Close the gap between the side skirt of a hoe's guard and the ground, so that stones stay in and hands stay out. There is one skirt on each side of the robot, so we need 20 a year.

Datum: the ground below the middle of the skirt's outer face. The skirt is 1.5 mm sheet metal, 170 mm long, and its lower edge is 55 mm up. It has four 4.2 mm holes, 64 mm up, at ±18 and ±54 mm along its length.

The robot's tyres run 8.5 mm outside the skirt's face, and fastener heads need about 3 mm of that. The closure should reach to within 20 mm of the ground, yet pass over clods and stones without lifting the robot or breaking. The knives inside pass 16 mm from the skirt's outer face and move at 0.75 m/s, so stones hit it gently. It drags through wet soil in full sun.

Whatever hangs this low will hit clods, so it has to bend and spring back. EPDM rubber does, and it stands sun and water. At 2 mm thick it leaves room for the rivet heads beside the tyres.

The flap is 170 mm long, like the skirt, and 58 mm high. It ends 15 mm above the ground and overlaps the skirt by 18 mm. That leaves 40 mm free to bend below the metal edge.

The flap doesn't keep hands out, though: a push of less than 1 N bends its lower edge 16 mm inward, to where the knives pass. A flap stiff enough to stop a hand wouldn't yield to clods. So before the robot is used, it needs a warning on both sides: keep clear while the knives turn, and before reaching under, press the robot's stop button and wait until they stand still. On the flap, mud would soon hide it, so the designer of the side panels, on the robot's box above the wheels, is asked for a weatherproof label of 150 x 60 mm with these words in the middle of each panel. A warning doesn't hold a hand back, so this need of the brief stays unmet. The lead engineer has to decide whether the robot may work with the warning alone, or only where people are kept away from it. A clod can bend the flap as far, and the knives may then cut it, so look it over after work and replace it if it is cut.

Four 4.2 mm holes match the skirt's and lie 9 mm from the flap's top edge, in the middle of the overlap. Rubber tears at a small head, so each rivet needs a washer on this side.

The corners are rounded to 8 mm, so the lower ones catch less on clods. It is a flat outline in sheet, cut by laser. Being symmetrical, it fits either side of the robot.

The model, in build123d:

```python
"""Flap. Up along y from its lower edge."""

from build123d import *

CUT = Mode.SUBTRACT
guard_l = 170
guard_corner = 8
flap_t = 2
flap_z = 15
flap_h = 58
rivet_d = 4
rivet_z = 64
rivet_ys = (-54, -18, 18, 54)


def discs(d, z=0, at=((0, 0),), plane=Plane.XY):
    with BuildSketch(plane.offset(z)) as s:
        with Locations(*at):
            Circle(d / 2)
    return s.sketch


def pads(w, l, z=0, at=((0, 0),), r=0, plane=Plane.XY):
    with BuildSketch(plane.offset(z)) as s:
        with Locations(*at):
            RectangleRounded(w, l, r) if r else Rectangle(w, l)
    return s.sketch


with BuildPart() as p:
    extrude(pads(guard_l, flap_h, at=[(0, flap_h / 2)], r=guard_corner), amount=flap_t)
    extrude(discs(rivet_d + 0.2, at=[(y, rivet_z - flap_z) for y in rivet_ys]), amount=flap_t, mode=CUT)

result = p.part
```
